Six legs carry this platform, and a shaker stands on it.
- Datum: its centre. Three joint brackets hang below, the first at (0, −354), the others turned by 120°. Each has M8 screws at ±95 across and ±42 and ±76 along the radius, and 8 mm dowels at ±60 along it. Their bearing caps reach out to 493.5 and should be covered.
- The shaker's plate, 805 square, lies on top: M8 screws at (±76.5/±229.5/±382.5, ±391), dowels at (±300, 0).
- M8 screws also pass up through the deck into its housing, on a 217 circle at 30°, 90° and so on.
- M10 threads for eyes and jacks: radius 330, at (0, 330) and every 120°.
- Cable holders below, M6: (−120/−160, 410), (−46.5, 253.4), (24.5, 294.4).
- Each leg pushes or pulls up to 7.5 kN.
- The legs lift it, so mass counts. 20 a year.

Mass and stiffness decide the material. A 28 mm plate of 6061, 1,000 mm square, weighs 76 kg. Steel of the same bending stiffness would be 19 mm thick and weigh 152 kg, all of it lifted by the legs.

The bearing caps reach 493.5 mm from the centre, so an edge at 500 just covers them.

Two legs pull a bracket with at most 15 kN, on average under 2 kN for each of its eight screws. Their threads go right through the plate. The shaker's threads are blind, 18 mm deep from above. The dowel holes are 10 mm deep, from below for the brackets and from above for the shaker, and 28 mm leaves solid metal behind them.

Both faces are milled, since the brackets and the shaker's plate need flat seats. The M10 threads go through, so the same three serve lifting eyes above and jacks below. The aluminium stays bare.

CAD program (CadQuery, mm):

```python
"""Deck."""

from math import cos, radians, sin, tan
import cadquery as cq

PITCH = {6: 1, 8: 1.25}
CORE = {6: 5, 8: 6.8}
CLEAR = {8: 9}
DRILL_POINT = 140
OUTER_PCD = 217
THIRDS = (0, 120, 240)
FLOOR_SCREW_X = 95
FLOOR_SCREW_Y = (42, 76)
DOWEL_Y = 60
LOOP_AT = (8, 241)
LOOP_TURN = 210
LOOP_BOLT = (41, -38)
DECK_W, DECK_T, UPPER_R, PLATE_EDGE = 1000, 28, 354, 2
STAGE_SCREW_Y = 391
STAGE_PITCH = 153
STAGE_PEG_X = 300
PROP_R = 330  # threads in the deck for three eye bolts above and three jacks below, while legs are fitted or changed
CLAMP_AT = (-140, 410)
CLAMP_SCREW = 20


def both(*values):
    return sorted({sign * v for v in values for sign in (-1, 1)})


def spun(points, angles):
    turns = [(cos(radians(a)), sin(radians(a))) for a in angles]
    return [(x * c - y * s, x * s + y * c) for c, s in turns for x, y in points]


def shifted(points, x=0, y=0):
    return [(a + x, b + y) for a, b in points]


def blind_tool(d, depth, pilot_d, pilot_depth):
    """A blind hole down from z = 0, with the pilot drill's point below it."""
    tip = pilot_depth + pilot_d / 2 / tan(radians(DRILL_POINT / 2))
    return (
        cq.Workplane("XZ")
        .polyline(
            [
                (0, 0),
                (d / 2, 0),
                (d / 2, -depth),
                (pilot_d / 2, -depth),
                (pilot_d / 2, -pilot_depth),
                (0, -tip),
            ]
        )
        .close()
        .revolve(360, (0, 0, 0), (0, 1, 0))
    )


def tapped(m, depth):
    return blind_tool(m, depth, CORE[m], depth + 2 * PITCH[m])


def reamed(d, depth):
    return blind_tool(d, depth, d - 0.2, depth + 1)


def from_above(places, tool):
    return places.eachpoint(lambda loc: tool.val().moved(loc), True)


def from_below(points, tool):
    upward = tool.rotate((0, 0, 0), (1, 0, 0), 180).val()
    return cq.Workplane("XY").pushPoints(points).eachpoint(lambda loc: upward.moved(loc), True)


BRACKET_FEET = [(x, y) for y in both(*FLOOR_SCREW_Y) for x in both(FLOOR_SCREW_X)]
BRACKET_PEGS = [(0, y) for y in both(DOWEL_Y)]
DECK_TAPS = spun(shifted(BRACKET_FEET, y=-UPPER_R), THIRDS)
DECK_DOWELS = spun(shifted(BRACKET_PEGS, y=-UPPER_R), THIRDS)
STAGE_PEGS = [(x, 0) for x in both(STAGE_PEG_X)]
CLAMP_TAPS = shifted([(x, 0) for x in both(CLAMP_SCREW)], *CLAMP_AT)
LOOP_TAPS = shifted(spun([(x, LOOP_BOLT[1]) for x in both(LOOP_BOLT[0])], [LOOP_TURN]), *LOOP_AT)


def make_deck():
    top = cq.Workplane("XY", origin=(0, 0, DECK_T))
    deck = (
        cq.Workplane("XY")
        .box(DECK_W, DECK_W, DECK_T, centered=(True, True, False))
        .edges("|Z")
        .fillet(PLATE_EDGE)
    )

    # through holes
    deck = (
        deck.faces(">Z")
        .workplane(origin=(0, 0, DECK_T))
        .pushPoints(DECK_TAPS)
        .hole(8)
        .polarArray(OUTER_PCD / 2, 30, 360, 6)
        .hole(CLEAR[8])  # these screws draw the spindle housing down on the deck
        .polarArray(PROP_R, 90, 360, 3)
        .hole(10)
    )

    # blind holes in the top
    deck = deck.cut(from_above(top.rarray(STAGE_PITCH, 2 * STAGE_SCREW_Y, 6, 2), tapped(8, 18)))
    deck = deck.cut(from_above(top.pushPoints(STAGE_PEGS), reamed(8, 10)))

    # blind holes in the underside
    deck = deck.cut(from_below(DECK_DOWELS, reamed(8, 10)))
    deck = deck.cut(from_below(CLAMP_TAPS, tapped(6, 17)))
    deck = deck.cut(from_below(LOOP_TAPS, tapped(6, 15)))
    return deck


result = make_deck()
```
